Positions here run rearward from the motor's mounting face. The shaft turns at 16,000 rpm in 3.19 mm bearings at -3.5 to 1 and 48.7 to 53.2, and carries a spacer (3.14 mm bore, 1.65 to 3.65), a core of soft steel sheets (3.2 mm bore, 7.2 to 29.2) and a commutator (3.14 mm bore, 32.2 to 48.05). A pinion of 3.175 mm bore, held by a set screw, sits in front of a boss that ends at -4.5; the shaft must end between -13 and -20 there and may reach 57 at the rear, and it bears 0.23 N m together with 40 N sideways at -10, in a run of 1,000,000 a year.

The jam load sets the strength: 40 N acts 8.75 mm from the front bearing's centre, and 350 N mm bends a 3.17 mm shaft to 112 MPa. With 37 MPa of shear from the torque, that makes 129 MPa, which is easy for hardened 420 stainless, which also gives the bearings a hard surface.

The blank is headed and knurled, the flat is milled, and the shaft is tumbled, hardened and ground. It is 70 mm long, from -14 to 56, so it runs right through the rear bearing.

The knurl's mean size is 3.3 mm, and it lies only under the core, where its teeth bite into the soft sheets. The plain ground ends pass the bearings and are 0.03 mm tight in the spacer and commutator.

The flat is 2.5 mm across and 8 mm long. Its 1 mm round run-out ends at -5, just clear of the boss. Chamfers of 0.3 mm lead both ends into the parts.

CAD program (CadQuery, mm):

```python
"""Shaft."""

import cadquery as cq

SHAFT_D, SHAFT_OUT, SHAFT_CHAMFER = 3.17, 14, 0.3
SHAFT_L = 70
FLAT_L, FLAT_ACROSS, FLAT_RUNOUT_R = 8, 2.5, 1
KNURL_D = 3.3
SHEETS = 44
SHEET_T = 0.5
CORE_Z = 7.2
CORE_END = CORE_Z + SHEETS * SHEET_T

shaft = (
    cq.Workplane("XY", origin=(0, 0, -SHAFT_OUT))
    .circle(SHAFT_D / 2)
    .extrude(SHAFT_L)
    .faces("<Z or >Z")
    .edges()
    .chamfer(SHAFT_CHAMFER)
)
knurl = (
    cq.Workplane("XY", origin=(0, 0, CORE_Z))
    .circle(KNURL_D / 2)
    .extrude(CORE_END - CORE_Z)
)
flat = (
    cq.Workplane("XZ", origin=(FLAT_ACROSS, 0, -SHAFT_OUT))
    .rect(SHAFT_D, 2 * (FLAT_L + FLAT_RUNOUT_R))
    .extrude(SHAFT_D, both=True)
    .edges("|Y")
    .fillet(FLAT_RUNOUT_R)
)

result = shaft.union(knurl).cut(flat)
```
